Please design one blade of a two-bladed folding rotor that turns clockwise seen from above. Two rotors of each drone use it, so we need 80,000 a year.

The blade swings freely on a shoulder screw whose axis is 5.5 mm from the motor's. The shoulder is 2.4 mm across and 2.0 mm long, under a 4 mm head, and the seat below is 6 mm across. The blade must turn with about 0.2 mm of end play. The drone's body comes within 66 mm of the motor axis.

In hover the rotor lifts 0.61 N at about 8,400 rpm. At full power it lifts 1.22 N at about 12,000 rpm. Hover power decides the flight time, so use the room there is. Blades hit grass and twigs, and customers replace them singly.

Hover power falls as the rotor grows, so the tip goes to 56 mm from the pivot. That makes a 123 mm rotor and leaves about 4 mm to the body. The angle falls from 21° at 20 mm to 10° at the tip, close to a constant pitch of 66 mm. The chord is widest at 20 mm, where it is 13.4 mm.

Glass-filled nylon, PA6-GF30, is stiff and tough enough for a thin moulded blade. The section has a round nose and thins from 1.5 mm at the root to 0.9 mm at the tip. Toward the rear it keeps 0.7 to 0.8 mm up to a short bevel, which ends in a 0.3 mm edge. This fills well in the mould and costs a little drag.

The eye is 6.4 mm across and 1.8 mm thick, which leaves the 0.2 mm of end play, with a 2.6 mm bore. At 12,000 rpm a blade of about 0.8 g pulls with some 40 N. Over the eye's 6.8 mm² that is 6 MPa.

The drone's other two rotors turn anticlockwise and take the mirror image of this blade, which fits the same screw. Without a mark nothing would tell the two apart, and a wrong one pushes down, so that its rotor loses its lift and the drone tips over at take-off. The blade therefore has a letter A on its top, 3 mm high and raised 0.2 mm, about 15 mm from the pivot. The mirror image's designer is asked for a B of the same size in the same place. The blade left on the rotor then shows which one to fit.

The part in CadQuery (millimetres):

```python
"""Blade A."""

import math
import cadquery as cq

LEAD_IN = 0.3  # at the mouths of bores
BLADE_EYE = (6.4, 1.8)
BLADE_PLAY = 0.2
BLADE_SCREW_D = 2.4
BLADE_ROWS = [  # from the pivot: radius, chord, angle, thickness, sweep, rise; a 123 x 66 propeller
    (1.6, 4.4, 0, 1.5, 0, 0), (6.5, 7.5, 13, 1.4, -0.3, 0.6), (12.5, 11.4, 22, 1.3, -0.8, 1.5), (20, 13.4, 21, 1.2, -1, 1.7),
    (30, 12.8, 16.5, 1.1, -0.8, 1.7), (41, 10.6, 12.5, 1, -0.6, 1.7), (51, 7.8, 10.5, 0.9, -0.8, 1.7), (56, 4.6, 10, 0.9, -1.6, 1.7)]
BLADE_CAMBER = 0.045
AEROFOIL = [(0.03, 0.5), (0.12, 0.86), (0.3, 1), (0.55, 0.86), (0.78, 0.52), (1, 0)]  # shares of the chord behind the round nose, and of the thickness
BLADE_TAIL, BLADE_HEEL, TAIL_BEVEL = 0.3, 0.8, 0.8  # upright heights of the trailing edge and of the section where the bevel to it starts, and the bevel's length
LETTER_AT, LETTER_RISE = (15, -0.5), 0.2  # middle of the letter's foot, and its upright height above the blade's top
LETTER = [(-1.5, 0), (-0.95, 0), (-0.67, 0.7), (0.67, 0.7), (0.95, 0), (1.5, 0), (0.3, 3), (-0.3, 3)]  # an A
LETTER_HOLE = [(-0.47, 1.2), (0.47, 1.2), (0, 2.38)]


def camber_point(row, k, lift=0.0):
    """On a blade section's middle line, from its trailing edge (k = -1) to its nose (1), raised by lift."""
    _, chord, angle, _, sweep, rise = row
    half, slope, bow = chord / 2 * math.cos(math.radians(angle)), math.tan(math.radians(angle)), BLADE_CAMBER * chord * min(angle / 10, 1) + 0.02
    return (sweep + k * half, BLADE_EYE[1] / 2 + rise + k * half * slope + bow * (0.5 - k * k) + lift)


def make_blade_b():
    """Turns anticlockwise, seen from above."""
    sections, turns = [], [math.sqrt(back) for back, _ in AEROFOIL]
    for row in BLADE_ROWS:
        to_heel = 2 * (1 - TAIL_BEVEL / row[1])
        top, bottom = ([camber_point(row, 1 - to_heel * back, s * (row[3] * share + BLADE_HEEL * back * (1 - share)) / 2) for back, share in AEROFOIL] for s in (1, -1))
        section = (
            cq.Workplane("YZ", origin=(row[0], 0, 0))
            .spline([*top[::-1], camber_point(row, 1), *bottom], parameters=[*(-t for t in turns[::-1]), 0, *turns])
            .lineTo(*camber_point(row, -1, -BLADE_TAIL / 2))
            .lineTo(*camber_point(row, -1, BLADE_TAIL / 2))
            .close()
        )
        sections.append(section.val())
    bore = BLADE_SCREW_D + BLADE_PLAY
    eye = (
        cq.Workplane("XY")
        .circle(BLADE_EYE[0] / 2)
        .extrude(BLADE_EYE[1])
        .faces(">Z")
        .workplane()
        .cskHole(bore, bore + 2 * LEAD_IN, 90)
    )
    return eye.union(cq.Workplane(obj=cq.Solid.makeLoft(sections)))


other = make_blade_b().mirror("XZ")

# tells the blade from its mirror image, and follows its top
letter = (
    cq.Workplane("XY")
    .center(*LETTER_AT)
    .polyline(LETTER)
    .close()
    .polyline(LETTER_HOLE)
    .close()
    .extrude(6)
    .intersect(other.translate((0, 0, LETTER_RISE)))
)

result = other.union(letter)
```
